Closes the back of a servo motor, holds the rear bearing and carries the encoder. Positions are from the frame's rear face.
- Frame: 56 mm bore, 60 mm square outside with recessed corners; sealed by a 1 mm O-ring.
- Four M3 tie bolts, heads 5.5 mm, at (26.3, 15.8) and every 90° on.
- Steel bearing liner, 31 x 7.5 mm, from 3.5 mm inside the frame to 4 mm behind its face; 85 N radial.
- Wave washer, 27 mm, seated 5.7 mm behind; 110 N.
- Lip seal, 17 mm, from 6 to 9 mm behind.
- Encoder base: 33 mm centring, on a face 5.5 mm behind; M2.5 screws at y = ±21.2.
- Cover, on the same face: four M3 on a 54 mm circle at 45°; its 1 mm skirt reaches round the face's edge, to 4.3 mm behind the frame.
- Earth lug, 5.5 mm wide, on bare metal: M3 at x = -21.2; it comes through at radius 21.7, 108°.
- Up to 95 °C; 30,000 a year.

Many seats on both sides of a thin wall, 30,000 times a year, suit a die casting in A380; only seats and joint faces are turned. The seats for frame, liner and seal all open towards the frame, so one chucking cuts them true to each other.

The spigot is 3 mm long, with a groove 0.8 mm deep that squeezes the O-ring by 20 %. Between hub and spigot the metal is cored out to a 3.5 mm web with four low ribs. The bolt heads sink into 5.8 mm pockets, which leave 1.6 mm of metal under them.

The cover's threaded holes lie right over the O-ring groove. They are 5 mm deep with flat bottoms, which leaves 1.1 mm; a normal drill point would go 0.75 mm deeper. The earth wire's hole is 5.8 mm, so that its lug passes. The encoder's face and the joint face to the frame are turned and left bare, to carry the earth from the lug to the frame.

The model, in FreeCAD:

```python
"""Rear bracket. z runs along the shaft toward the motor's output end; the frame's rear face lies at z = -87."""

import math
import FreeCAD as App
import Part
from FreeCAD import Vector

FLANGE = 60
REAR_SEAM = -87
BRACKET_BACK = -91
COVER_BACK = -124.5
SIDE, NOTCH_R, EDGE_R = 39, 6.5, 1.2  # flat sides, and recesses between them that clear an M5 cap head with its float and its washer
PRY_W, PRY_L, PRY_DEEP = 6.5, 0.8, 1.2  # pry notches at the seam with the frame
DRAFT, CORE_DRAFT, STOCK, CAST_R = 1, 3, 0.5, 0.8  # outside, inside, machining stock and inside corners of the die castings
LEAD_IN = 0.4
FIT = 0.02
STATOR_D = 56
SPIGOT, SPIGOT_BORE = 3, 50
GROOVE_W = 1.3
GROOVE_DEEP = 0.8
GROOVE_LAND = 0.6
TIE_AT, TIE_HOLE, TIE_SEAT, TIE_POCKET = (26.3, 15.8), 3.4, -88.6, 5.8
REAR_BEARING = (12, 28, 8)
REAR_BEARING_Z = -83.5
REAR_HUB_D, REAR_WEB_Z, RIB_W = 36, -89, 6
LINER_D, LINER_L = 31, 7.5  # steel seat of the floating bearing
WAVE_ROOM = 1.2
WAVE_POCKET = 28.4
SEAL, SEAL_Z, SEAL_LIP_D = (10, 17, 3), -93, 13
NOSE_D, NOSE_Z = 21.5, -97.3
WAVE_SEAT = REAR_BEARING_Z - REAR_BEARING[2] - WAVE_ROOM
COVER_CIRCLE = 54
COVER_THREAD = 4.25
COVER_DRILL = 5
DECK_Z = -92.5
DECK_INSET = 1.2
DECK_R = 2.5  # the deck's corners lie within the tie bolts' pockets
BASE_PILOT_D = 33
BASE_PILOT_Z = -95
LUG_AT = 21.2
ORIGIN, AXIS = Vector(0, 0, 0), Vector(0, 0, 1)


def turn(point, angle):
    """A point turned about z."""
    return App.Rotation(AXIS, angle).multVec(point)


EARTH_WAY = turn(Vector(21.7, 0, 0), 108)
EARTH_HOLE = TIE_POCKET
TIES = [turn(Vector(*TIE_AT, 0), 90 * k) for k in range(4)]
COVER_SCREWS = [turn(Vector(COVER_CIRCLE / 2, 0, 0), 45 + 90 * k) for k in range(4)]
BASE_SCREWS = [Vector(0, LUG_AT, 0), Vector(0, -LUG_AT, 0)]


def lean(depth, angle):
    return abs(depth) * math.tan(math.radians(angle))


def revolved(*points):
    """A profile of (radius, z) points, revolved about z."""
    corners = [Vector(r, 0, z) for r, z in points]
    return Part.Face(Part.makePolygon(corners + corners[:1])).revolve(ORIGIN, AXIS, 360)


def cylinder(d, at, start, end):
    """An upright cylinder at a point's x and y, from z = start up to z = end."""
    return Part.makeCylinder(d / 2, end - start, Vector(at.x, at.y, start))


def body_outline(z, inset, radius):
    """The section of the housing: a square whose corners are recessed for the mounting bolts."""
    half, side, notch = FLANGE / 2 - inset, SIDE / 2 - inset, NOTCH_R + inset
    centre = side + notch
    mid = centre - notch * math.sqrt(0.5)
    bulge = radius * (1 - math.sqrt(0.5))
    points = [(half, radius - side), (half, side - radius), (half - bulge, side - bulge), (half - radius, side),
              (centre, side), (mid, mid), (side, centre),
              (side, half - radius), (side - bulge, half - bulge), (side - radius, half)]
    curves = []
    for k in range(4):
        p = [turn(Vector(x, y, z), 90 * k) for x, y in points]
        curves += [Part.LineSegment(p[0], p[1]), Part.Arc(p[1], p[2], p[3]),
                   Part.LineSegment(p[3], p[4]), Part.Arc(p[4], p[5], p[6]),
                   Part.LineSegment(p[6], p[7]), Part.Arc(p[7], p[8], p[9])]
    return Part.Wire([c.toShape() for c in curves])


def drafted_body(start, end, inset, radius):
    """The housing's section drawn from z = start to z = end, its sides leaning in by DRAFT."""
    d = lean(end - start, DRAFT)
    return Part.makeLoft([body_outline(start, inset, radius), body_outline(end, inset + d, radius - d)], True, True)


def notch_outline(z, inset):
    """The section of the pry notch in the +x side, open outward."""
    inner, outer = FLANGE / 2 - PRY_DEEP + inset, FLANGE / 2 + PRY_DEEP
    w, r = PRY_W / 2 - inset, 0.5 - inset
    bulge = r * (1 - math.sqrt(0.5))
    p = [Vector(x, y, z) for x, y in [(outer, -w), (outer, w), (inner + r, w), (inner + bulge, w - bulge), (inner, w - r),
                                      (inner, r - w), (inner + bulge, bulge - w), (inner + r, -w)]]
    curves = [Part.LineSegment(p[0], p[1]), Part.LineSegment(p[1], p[2]), Part.Arc(p[2], p[3], p[4]),
              Part.LineSegment(p[4], p[5]), Part.Arc(p[5], p[6], p[7]), Part.LineSegment(p[7], p[0])]
    return Part.Wire([c.toShape() for c in curves])


def pry_notches():
    """A notch in the middle of each side, sunk from the seam's face."""
    start, end = REAR_SEAM + 2 * STOCK, REAR_SEAM - PRY_L
    notch = Part.makeLoft([notch_outline(start, 0), notch_outline(end, lean(end - start, CORE_DRAFT))], True, True)
    return [notch.rotated(ORIGIN, AXIS, 90 * k) for k in range(4)]


def spigot(bore, seam):
    """(radius, z) along a spigot with its O-ring groove, from its root at the seam to its tip."""
    r = (bore - FIT) / 2
    near, far = GROOVE_LAND, GROOVE_LAND + GROOVE_W
    steps = [(r, 0), (r, near), (bore / 2 - GROOVE_DEEP, near), (bore / 2 - GROOVE_DEEP, far), (r, far), (r, SPIGOT - LEAD_IN), (r - LEAD_IN, SPIGOT)]
    return [(radius, seam + z) for radius, z in steps]


def ribbed_pocket(hub_d, mouth, floor, ribs, rib_top):
    """The ring-shaped pocket between a bracket's hub and its spigot, less its ribs."""
    slope = lean(floor - mouth, CORE_DRAFT)
    pocket = revolved((hub_d / 2, mouth), (SPIGOT_BORE / 2, mouth), (SPIGOT_BORE / 2 - slope, floor), (hub_d / 2 + slope, floor))
    length = (SPIGOT_BORE - hub_d) / 2 + 3
    x = (hub_d + SPIGOT_BORE) / 4 - length / 2
    foot_z, foot = floor - 1, (RIB_W + 1) / 2
    top = foot - lean(rib_top - foot_z, CORE_DRAFT)
    section = Part.makePolygon([Vector(x, -foot, foot_z), Vector(x, foot, foot_z), Vector(x, top, rib_top), Vector(x, -top, rib_top), Vector(x, -foot, foot_z)])
    web = Part.Face(section).extrude(Vector(length, 0, 0))
    pocket = pocket.cut([web.rotated(ORIGIN, AXIS, 360 / ribs * k) for k in range(ribs)])
    # every edge of the floor and the ribs
    return pocket.makeFillet(CAST_R, [e for e in pocket.Edges if e.BoundBox.ZMax < (mouth + rib_top) / 2])


def roots(shape, *corners):
    """The circular edges at these (radius, z)."""
    circles = [e for e in shape.Edges if isinstance(e.Curve, Part.Circle)]
    return [e for e in circles if any(abs(e.Curve.Radius - r) + abs(e.Curve.Center.z - z) < 0.05 for r, z in corners)]


def rear_casting():
    """The rear bracket as it leaves the die, with stock on every face that is turned."""
    tip, bore, pocket, seal = REAR_SEAM + SPIGOT + STOCK, LINER_D / 2 - STOCK, WAVE_POCKET / 2 - STOCK, SEAL[1] / 2 - STOCK
    stop, seal_floor, pilot = REAR_BEARING_Z - LINER_L + STOCK, SEAL_Z - SEAL[2] + STOCK, BASE_PILOT_D / 2 + STOCK
    body = drafted_body(BRACKET_BACK, REAR_SEAM + STOCK, 0, EDGE_R)
    deck = drafted_body(BRACKET_BACK, DECK_Z - STOCK, DECK_INSET, DECK_R)
    front = revolved((0, REAR_SEAM), (STATOR_D / 2 + STOCK + 0.2, REAR_SEAM), (STATOR_D / 2 + STOCK, tip), (0, tip))
    back = revolved((0, DECK_Z - STOCK), (pilot + 0.2, DECK_Z - STOCK), (pilot, BASE_PILOT_Z), (NOSE_D / 2 + 0.2, BASE_PILOT_Z), (NOSE_D / 2, NOSE_Z), (0, NOSE_Z))
    casting = body.multiFuse([deck, front, back]).removeSplitter()
    casting = casting.cut(revolved((0, tip), (bore + 0.2, tip), (bore - 0.2, stop), (pocket + 0.1, stop), (pocket, WAVE_SEAT + STOCK), (seal + 0.1, WAVE_SEAT + STOCK),
                                   (seal - 0.1, seal_floor), (SEAL_LIP_D / 2, seal_floor), (SEAL_LIP_D / 2 + 0.1, NOSE_Z), (0, NOSE_Z)))
    casting = casting.makeFillet(CAST_R, roots(casting, (pilot + 0.2, DECK_Z - STOCK), (NOSE_D / 2 + 0.2, BASE_PILOT_Z), (bore - 0.2, stop),
                                               (pocket, WAVE_SEAT + STOCK), (seal - 0.1, seal_floor)))
    casting = casting.cut(ribbed_pocket(REAR_HUB_D, tip, REAR_WEB_Z, 4, REAR_SEAM))
    return casting.cut(pry_notches())


def rear_seat_profile():
    """(radius, z) from the hub's mouth through the seats of the liner, 31 H6, the wave washer and the lip seal."""
    seat, stop, pocket, seal = LINER_D / 2, REAR_BEARING_Z - LINER_L, WAVE_POCKET / 2, SEAL[1] / 2
    return [(seat + LEAD_IN, REAR_BEARING_Z), (seat, REAR_BEARING_Z - LEAD_IN), (seat, stop), (pocket, stop), (pocket, WAVE_SEAT),
            (seal + LEAD_IN, WAVE_SEAT), (seal, WAVE_SEAT - LEAD_IN), (seal, SEAL_Z - SEAL[2])]


def deck_profile():
    """(radius, z) from the deck over the pilot of the encoder base."""
    r = BASE_PILOT_D / 2
    return [(r, DECK_Z), (r, BASE_PILOT_Z + LEAD_IN), (r - LEAD_IN, BASE_PILOT_Z)]


tip, ring = REAR_SEAM + SPIGOT, (REAR_HUB_D + SPIGOT_BORE) / 4
bracket = rear_casting()
bracket = bracket.cut(revolved((FLANGE, REAR_SEAM), *spigot(STATOR_D, REAR_SEAM), (ring, tip), (ring, tip + 1), (FLANGE, tip + 1)))
bracket = bracket.cut(revolved((0, REAR_BEARING_Z), *rear_seat_profile(), (0, SEAL_Z - SEAL[2])))
bracket = bracket.cut(revolved((FLANGE, DECK_Z), *deck_profile(), (FLANGE, BASE_PILOT_Z)))

holes = []
for p in TIES:
    holes += [cylinder(TIE_POCKET, p, DECK_Z, TIE_SEAT), cylinder(TIE_HOLE, p, DECK_Z, 0)]
for p in COVER_SCREWS:
    # M3, its thread drawn at the major diameter; flat, to stay 1 from the O-ring groove
    holes += [cylinder(3, p, DECK_Z, DECK_Z + COVER_THREAD), cylinder(3 - 0.5, p, DECK_Z, DECK_Z + COVER_DRILL)]
for p in BASE_SCREWS:
    holes.append(cylinder(2.5, p, COVER_BACK, 0))
holes.append(cylinder(3, Vector(-LUG_AT, 0, 0), COVER_BACK, 0))
holes.append(cylinder(EARTH_HOLE, EARTH_WAY, COVER_BACK, 0))
for hole in holes:
    bracket = bracket.cut(hole)

result = bracket
Part.show(result)
```
